Two wrist joints of a robot arm, each 80 mm across, have to stand 26 mm apart so that the outer one can swing past the forearm. The lower face meets a joint housing: a 54 mm recess 4 mm deep, eight M3 threads on a 64 mm circle needing 6 mm of engagement, and a 3 mm pin on that circle, midway between two threads. The upper face receives the other joint's output, which has a 53.92 mm spigot 3 mm high, eight M3 screws reaching 6 mm in, and the same pin on the same circle. The angle between the two patterns is free. Wires pass through the middle. The connection must carry 70 Nm in an emergency stop, and its outside is in view. 500 a year are wanted.

Both screw patterns share one 64 mm circle, so the main question is how to keep them apart. Half a pitch would put the upper pin exactly on a lower screw. I turn the upper pattern by a quarter pitch, 11.25°, which leaves 1.5 mm of metal between each counterbore and its neighbour.

The part is turned from 6061 hollow bar, drilled from both ends and painted on its outside only: paint between the faces would spoil their friction, and on the spigot it would use up the 0.08 mm of play. It is Ø80, level with both joints to 0.3 mm. A Ø53.92 spigot goes into the lower joint, and a Ø54 recess 4 mm deep takes the upper one.

The lower screws go in first. Their heads sit in counterbores 7 mm deep, which leaves 19 mm under the head, so an M3 × 25 reaches 6 mm into the housing. The upper joint then covers them. Eight M3 at 3 kN hold 115 Nm by friction. The bore is 48 mm for the wires. A small drilled mark on the rim shows the upper joint's zero, where it lines up with the tick on that joint's housing. It stands at 0°, the lower pin's side: at 180° the two would never meet, because the joint turns only 175° either way.

The part in FreeCAD (millimetres):

```python
"""Wrist spacer."""

import math
import FreeCAD as App
import Part
from FreeCAD import Vector

LINK_SLIP = 0.08  # off a spigot's diameter, for play in its recess
LEAD = 0.5  # lead-in chamfer
PILOT_H, PILOT_DEPTH = 3, 4
PITCH = {2.5: 0.45, 3: 0.5, 4: 0.7, 5: 0.8, 6: 1, 8: 1.25, 12: 1, 14: 1, 16: 1.5, 17: 1}
TAP_DRILL = {2.5: 2.05, 3: 2.5, 4: 3.3, 5: 4.2, 6: 5, 8: 6.8, 12: 11, 14: 13, 16: 14.5}
CLEAR = {2.5: 2.9, 3: 3.4, 4: 4.5, 5: 5.5, 6: 6.6, 8: 9}


class SMALL:
    d = 80
    # The coupling to the next link
    pilot = 54
    out_pcd = 64
    out_n = 8
    out_screw = (3, 25)
    dowel = 3


ZERO_MARK = (2.5, 1.5, 2.5)  # diameter, depth, distance from the seam
END_FLANGE_L = 19
SPACER_L, SPACER_BORE = 26, 48


def above(z):
    return App.Placement(Vector(0, 0, z), App.Rotation())


def below(z):
    return App.Placement(Vector(0, 0, z), App.Rotation(Vector(1, 0, 0), 180))


def radial(angle, r, z):
    """A plane that faces away from the z axis."""
    way = Vector(*polar(1, angle), 0)
    return App.Placement(way * r + Vector(0, 0, z), App.Rotation(Vector(0, 0, 1), way))


def polar(r, angle):
    return r * math.cos(math.radians(angle)), r * math.sin(math.radians(angle))


def circle_of(pcd, count, start=0.0):
    return [polar(pcd / 2, start + 360 * k / count) for k in range(count)]


def corners(section):
    """Each corner of a section that is given as (diameter, z) or (diameter, z, chamfer)."""
    points, out = [Vector(p[0] / 2, 0, p[1]) for p in section], []
    for k, (p, given) in enumerate(zip(points, section)):
        beside = (points[k - 1], points[(k + 1) % len(points)])
        out += [p + (q - p).normalize() * given[2] for q in beside] if len(given) > 2 else [p]
    return out


def half(section):
    """The face that is revolved about z."""
    points = corners(section)
    return Part.Face(Part.makePolygon(points + points[:1]))


def discs(face, spots, d, depth):
    """Cylinders that go into a face."""
    return [Part.makeCylinder(d / 2, depth, Vector(x, y, 0), Vector(0, 0, -1)).transformed(face.toMatrix())
            for x, y in spots]


def drill(face, spots, d, depth, kind="drill"):
    """Like holes that go into a face. kind: drill, flat (bottomed), ream or tap."""
    holes = discs(face, spots, d, depth)
    if kind == "tap":
        holes += discs(face, spots, TAP_DRILL[d], depth + 2 * PITCH[d])
    elif kind == "ream":
        holes += discs(face, spots, d - 0.2, depth + 0.6)
    return holes


def turned(section, holes=()):
    """A piece that is one revolve and its holes."""
    piece = half(section).revolve(Vector(0, 0, 0), Vector(0, 0, 1), 360)
    for hole in holes:
        piece = piece.cut(hole)
    return piece.removeSplitter()


CENTRE = [(0, 0)]


def out_spots(s):
    return circle_of(s.out_pcd, s.out_n, 180 / s.out_n)


def dowel_hole(s, face, depth=None):
    return drill(face, [(s.out_pcd / 2, 0)], s.dowel, depth or s.dowel, "ream")


def coupling_holes(s, face):
    """What a joint's output, an arm tube or the spacer is screwed to."""
    return drill(face, out_spots(s), s.out_screw[0], 2 * s.out_screw[0] + 1.5, "tap") + dowel_hole(s, face)


def zero_mark(face):
    return drill(face, CENTRE, *ZERO_MARK[:2], "flat")


def spacer_section():
    s = SMALL
    return [(SPACER_BORE, -PILOT_H, LEAD), (s.pilot - LINK_SLIP, -PILOT_H, LEAD), (s.pilot - LINK_SLIP, 0), (s.d, 0, 0.3), (s.d, SPACER_L, 0.3),
            (s.pilot, SPACER_L, LEAD), (s.pilot, SPACER_L - PILOT_DEPTH), (SPACER_BORE, SPACER_L - PILOT_DEPTH)]


SPACER_TOP = above(SPACER_L) * App.Placement(Vector(0, 0, 0), App.Rotation(Vector(0, 0, 1), 90 / SMALL.out_n))  # the upper joint's screws stand between the lower ones


def spacer_holes():
    s = SMALL
    return [*coupling_holes(s, SPACER_TOP), *drill(above(SPACER_L), out_spots(s), CLEAR[3], SPACER_L),
            *drill(above(SPACER_L), out_spots(s), 6.5, SPACER_L - END_FLANGE_L, "flat"), *dowel_hole(s, below(0), s.dowel + 0.5),
            *zero_mark(radial(0, s.d / 2, SPACER_L - ZERO_MARK[2]))]  # meets the tick on the upper joint's housing at zero


def make_wrist_spacer():
    return turned(spacer_section(), spacer_holes())


result = make_wrist_spacer()
Part.show(result)
```
